On the lower end of an upright 20 mm steering shaft sits a lever that moves two tie rods and meets the end stops. With the shaft's axis as datum, the tie rods' M8 screws stand 45 mm behind it and 20 mm to either side. The stops are two round heads, 13 mm in diameter, at 45.9 mm to either side and 44.1 mm ahead; the lever must meet them at 33 degrees each way. A wall stands 65 mm behind the axis. The motor can stall at 35 N m. Twenty levers a year, one for each cart, work in splashes from wet floors.

Everything lies in one plane, so the lever is a 6 mm S355 plate, cut by laser, welded to the shaft and zinc plated with it.

Its rear part widens to hold the two 8.3 mm tie rod holes. The corners are rounded to 10 mm for a reason: left sharp, they would lie 65.5 mm from the axis and strike the wall. Rounded, they pass it by 4.5 mm.

Ahead of the shaft a 16 mm wide nose swings between the stop heads. Its straight flanks meet them at 33 degrees. At stall, 35 N m over 62 mm is 565 N. The nose leaves the body 44 mm from that contact, so it sees 565 × 44 / 256 = 97 MPa. The shaft hole is 20.2 mm, so the lever slips on before welding.

CAD program (CadQuery, mm):

```python
"""Steering lever."""

import cadquery as cq

EYE_HOLE = 8.3
STEER_Y = 495
LEVER_T = 6
LEVER_PIN = (20, 540)
SHAFT_D = 20
NOSE_W = 16
NOSE_L = 62


def mirrored(half):
    """A line that is symmetric about x = 0, from its right half."""
    return [(-x, y) for x, y in half[::-1]] + list(half)


reach = LEVER_PIN[1] - STEER_Y
nose = (
    cq.Workplane("XY")
    .center(0, -NOSE_L / 2 - 2)
    .slot2D(NOSE_L + NOSE_W, NOSE_W, 90)
    .extrude(LEVER_T)
)
lever = (
    cq.Workplane("XY")
    .polyline(mirrored([(14, -18), (LEVER_PIN[0] + 14, reach + 11)]))
    .close()
    .extrude(LEVER_T)
    .edges("|Z")
    .fillet(10)
    .union(nose)
    .pushPoints([(0, 0)])
    .circle((SHAFT_D + 0.2) / 2)
    .cutThruAll()
    .pushPoints([(LEVER_PIN[0], reach), (-LEVER_PIN[0], reach)])
    .circle(EYE_HOLE / 2)
    .cutThruAll()
)

result = lever
```
